- Encloses one side of a curved, hanging robot arm; another cover closes the other side at the mid-plane.
- Datum O: the isocentre, in the mid-plane; x runs along the arm's lower joint axis, z up.
- The casting inside lies between arcs of 1,365 mm about (30, −30) and 1,524 mm about (90, 0). Its flank is 154 mm from the mid-plane, with M6 holes at (1500, 86), (1271, 771) and (760, 1248).
- A turning boss of 176 mm diameter leaves the arm along x, toward O.
- The carrier on that boss reaches 1,346 mm from O. Its hose elbow, 108 mm thick, turns with it, its middle at x = 1,165 and up to 570 mm from the x axis.
- Another arm sweeps overhead at z = 1,380.
- Wiped with disinfectant; knocked by staff.
- Removable for service. 150 a year.

This is a shell over 1.5 m tall with no load but knocks. Thermoformed ABS, 3 mm thick, needs only a single-sided tool at 150 a year.

The outer arcs are 1,353 and 1,536 mm about the casting's own centres, which leaves 9 mm of air inside the skin. The flank stands 172 mm from the mid-plane, so its inner face is 15 mm off the casting, room for a panel clip at each M6 hole. The clips' bases are bonded to the skin, so no screw shows.

The long curved walls lean 1.5° to leave the tool, and the long edges are rounded at 26 mm for wiping. The rim stops 0.5 mm short of the mid-plane. A routed notch, half of a 190 mm square, clears the boss by 7 mm. At the axis the skin stands 37 mm from the carrier. Higher up the gap narrows: the hose elbow reaches √(1,135² + 600²) + 54 = 1,338 mm from the inner arc's centre, so it passes 15 mm from the skin. The top is cut at z = 1,375, 5 mm below the arm overhead.

The part in build123d (millimetres):

```python
"""Arm cover far."""

import math
from functools import cache
from build123d import *

ISO_AHEAD, ISO_DROP = 580, 1380  # isocentre from the arm's upper joint
WALL = 3
DRAFT = 1.5
SEAM = 0.5  # gap at a trimmed rim
A4_FACE = 1392
BOSS_HOLE = 190
BOW_IN, BOW_IN_R = (30, -30), 1353
BOW_OUT, BOW_OUT_R = (90, 0), 1536
ARM_HALF, ARM_EDGE, ARM_TOP = 172, 26, ISO_DROP - 5
SIDE = Plane.XZ  # side view; its normal points to the near side
LOW = (Align.CENTER, Align.CENTER, Align.MIN)
CUT, KEEP = Mode.SUBTRACT, Mode.INTERSECT


def both(half):
    return -half, half


def block(x, y, z, mode=Mode.ADD):
    with Locations((min(x), min(y), min(z))):
        Box(abs(x[1] - x[0]), abs(y[1] - y[0]), abs(z[1] - z[0]), align=Align.MIN, mode=mode)


def shell(body):
    """Adds a formed cover: the body, less its room."""
    add(body(0))
    add(body(WALL), mode=CUT)


def far_half(near):
    with BuildPart() as half:
        add(near)
        mirror(about=SIDE, mode=Mode.REPLACE)
    return half.part


@cache
def bow(inset, half, edge, top=ARM_TOP + 40, back=0):
    """The near half of the hanging arm's shape, drawn in by inset; back lets it out behind."""
    with BuildPart() as body:
        lean, outer, inner = 200 * math.tan(math.radians(DRAFT)), BOW_OUT_R - inset + back, BOW_IN_R + inset
        with Locations(SIDE * Pos(*BOW_OUT) * Rot(Z=180)):
            Cone(outer, outer - lean, 200, align=LOW)
        with Locations(SIDE * Pos(*BOW_IN) * Rot(Z=180)):
            Cone(inner, inner + lean, 200, align=LOW, mode=CUT)
        with BuildSketch(Plane.XY.offset(-300)):
            with Locations((ISO_AHEAD + 1000, 0)):
                SlotCenterToCenter(2000, 2 * half)
        extrude(amount=top + 300, mode=KEEP)
        with BuildSketch(Plane.YZ):
            with Locations((0, 1000)):
                SlotCenterToCenter(2000, 2 * half, rotation=90)
        extrude(amount=2000, mode=KEEP)
        if edge:
            fillet([e for face in body.faces().filter_by(GeomType.CONE) for e in face.edges() if (e @ 0.5).Y < -1 and (e @ 0.5).Z < top - 1], edge)
    return body.part


def arm_body(wall=0):
    return bow(wall, ARM_HALF - wall, ARM_EDGE - wall, ARM_TOP + 40 - wall)


def boss_opening():
    """Where the turning boss leaves the arm's covers."""
    with BuildPart() as opening:
        block((A4_FACE - 80, A4_FACE + 40), both(BOSS_HOLE / 2), both(BOSS_HOLE / 2))
    return opening.part


@cache
def make_arm_cover_near():
    with BuildPart() as cover:
        shell(arm_body)
        block((0, 2000), (-200, -SEAM), (-200, ARM_TOP), KEEP)
        add(boss_opening(), mode=CUT)
    return cover.part


@cache
def make_arm_cover_far():
    return far_half(make_arm_cover_near())


result = make_arm_cover_far()
```
